Needed: the fixed half of a cleaver's lid hinge, standing behind its aluminium body. All sizes are from the hinge axis and the part's mid-plane.

The body offers a vertical face 5 mm in front of the axis and a ledge 27.5 mm below it. The face has two M4 threads, 8 mm deep, on the mid-plane, 12.5 and 22 mm below the axis. The lid turns on a 3.96 mm shaft. Its lugs stand 21 mm apart, of which a shim and a wave washer take 1 mm. A torsion spring, 8 mm outside and 6.1 mm long, sits round the shaft at the mid-plane, with legs running forward.

At 116° the lid's heel, 9 mm wide, must land on a vertical face 3.3 mm behind the axis, from 4.85 to 6.85 mm below it. If someone forces the open lid, the heel pushes forward with 600 N and the shaft pulls rearward with 650 N. A guide rail also stops against the front face, 6.7 to 10 mm right of the mid-plane and 16.5 to 23.5 mm down, with up to 100 N. 6,000 a year, dry indoor use.

The shape is one profile across its width: a 5 mm radius round the shaft on a straight post down to the ledge. I extrude it in 6063-T6, saw it, face it to 20 mm, ream the 4 mm bore and anodise it.

A slot 6.5 mm wide takes the spring. Its floor is 4.5 mm below the axis, 0.5 mm clear of the coil, and ends above the heel's landing, so the heel meets solid metal: 600/(9 x 2) = 33 MPa. The full width also gives the rail its stop.

Two M4 screws enter from the rear, 12.5 and 22 mm below the axis. Forcing the lid tips the post about its foot with 650 x 27.5 - 600 x 21.65 ≈ 4,900 N mm. The upper screw, 15 mm above the foot, sees at most 330 N, about 37 MPa. Counterbores leave 3.5 mm under the heads and sink them below the rear face.

CAD program (CadQuery, mm):

```python
"""Hinge support."""

from math import cos, radians, sin
import cadquery as cq

CLEAR = {2: 2.4, 2.5: 2.9, 3: 3.4, 4: 4.5}  # clearance holes
DECK_REAR = 29
LEDGE = 13  # the hinge support stands on it
HINGE_Y, HINGE_Z, LID_Z, LID_OPEN = 34, 40.5, 46.5, 116
HINGE_DROP, HEEL = LID_Z - HINGE_Z, 4.7
SUPPORT_W = 20
KNUCKLE_R = HINGE_Y - DECK_REAR
SUPPORT_REAR = HEEL * cos(radians(LID_OPEN)) + HINGE_DROP * sin(radians(LID_OPEN))  # the open lid's heel lies on it
SLOT_W, SLOT_DEPTH = 6.5, 4.5
SUPPORT_SCREWS_Z = (18.5, 28)
SUPPORT_GRIP = 3.5
SUPPORT_CBORE = 8
BORE_D = 4

screws = [(z - HINGE_Z, 0) for z in SUPPORT_SCREWS_Z]

knuckle = cq.Workplane("YZ").circle(KNUCKLE_R).extrude(SUPPORT_W / 2, both=True)
foot = cq.Workplane("XY", origin=(0, -KNUCKLE_R, LEDGE - HINGE_Z)).box(
    SUPPORT_W, KNUCKLE_R + SUPPORT_REAR, HINGE_Z - LEDGE, centered=(True, False, False)
)
slot = cq.Workplane("XY", origin=(0, 0, -SLOT_DEPTH)).box(
    SLOT_W, 4 * KNUCKLE_R, 2 * KNUCKLE_R, centered=(True, True, False)
)

support = (
    knuckle.union(foot)
    .cut(slot)
    .copyWorkplane(cq.Workplane("YZ", origin=(SUPPORT_W / 2, 0, 0)))
    .hole(BORE_D)
    # screws, counterbored from the rear
    .copyWorkplane(cq.Workplane("ZX", origin=(0, SUPPORT_REAR, 0)))
    .pushPoints(screws)
    .cboreHole(CLEAR[4], SUPPORT_CBORE, SUPPORT_REAR + KNUCKLE_R - SUPPORT_GRIP)
)

result = support
```
